We need the seat for the slewing drive that carries the trimmer's arm. Take the slew axis as datum, with x across the machine and the front toward -y.

- The seat spans two upright chassis walls, 638 mm apart inside.
- Below it run two cross beams with 40 mm wide tops, centred 200 mm in front of and behind the axis.
- The drive's flange is 358 mm across and 16 mm thick. It has seven 13.5 mm holes on a 326 mm circle, at -18 to 198 degrees from +x in steps of 36.
- Two upright slew stops, 12 mm thick, end in tenons 40 mm long in y and 9 mm deep, centred at x = ±192, y = -54.

The arm swings from side to side over the front. It tilts the drive with up to 3.3 kN·m. Nobody can reach underneath once the chassis is welded. It lives in wet and dirt. 150 a year.

The drive needs a stiff seat whose screws can be fitted from above alone. A laser-cut S235 plate, 12 mm thick, gives M12 threads a full diameter deep, so no nuts are needed.

The tilting moment pulls the hardest-loaded screw with about 4 x 3,300 / (7 x 0.326), or 5.8 kN. The gap in the screw pattern faces forward. With the arm over the front it is the rear screws that pull, so the gap does no harm.

The plate fills the 638 mm between the walls and is welded to them. Its 410 mm length laps 25 mm over each cross beam and leaves 15 mm of beam top free for the weld.

Two slots of 12.6 x 40.6 mm take the stops' tenons with 0.6 mm play, which places the stops for welding. A 200 mm centre hole saves 3 kg and still leaves a 79 mm wide ring under the flange.

The part in CadQuery (millimetres):

```python
"""Slew plate."""

import math
import cadquery as cq

SIDES = (1, -1)
TUB_W = 638
CUT_PLAY = 0.6
SLEW_PLATE_L = 410
SLEW_PLATE_T = 12
SLEW_PCD = 326
SLEW_BOLT_ANGLES = [k * 36 - 18 for k in range(7)]  # the gap in front clears the slewing drive's worm
STOP_X, STOP_L, STOP_TENON, TAB_W = 192, 72, (40, 9), 36


def polar(r, angle, centre=(0, 0)):
    return centre[0] + r * math.cos(math.radians(angle)), centre[1] + r * math.sin(math.radians(angle))


SLEW_BOLTS = [polar(SLEW_PCD / 2, a) for a in SLEW_BOLT_ANGLES]
STOP_SPOTS = [(s * STOP_X, -(TAB_W + STOP_L) / 2) for s in SIDES]
t = SLEW_PLATE_T

result = (
    cq.Workplane("XY")
    .rect(TUB_W, SLEW_PLATE_L)
    .circle(200 / 2)
    .pushPoints(SLEW_BOLTS)
    .circle(12 / 2)
    .extrude(t)
    .cut(
        cq.Workplane("XY")
        .pushPoints(STOP_SPOTS)
        .rect(SLEW_PLATE_T + CUT_PLAY, STOP_TENON[0] + CUT_PLAY)
        .extrude(t)
    )
)
```
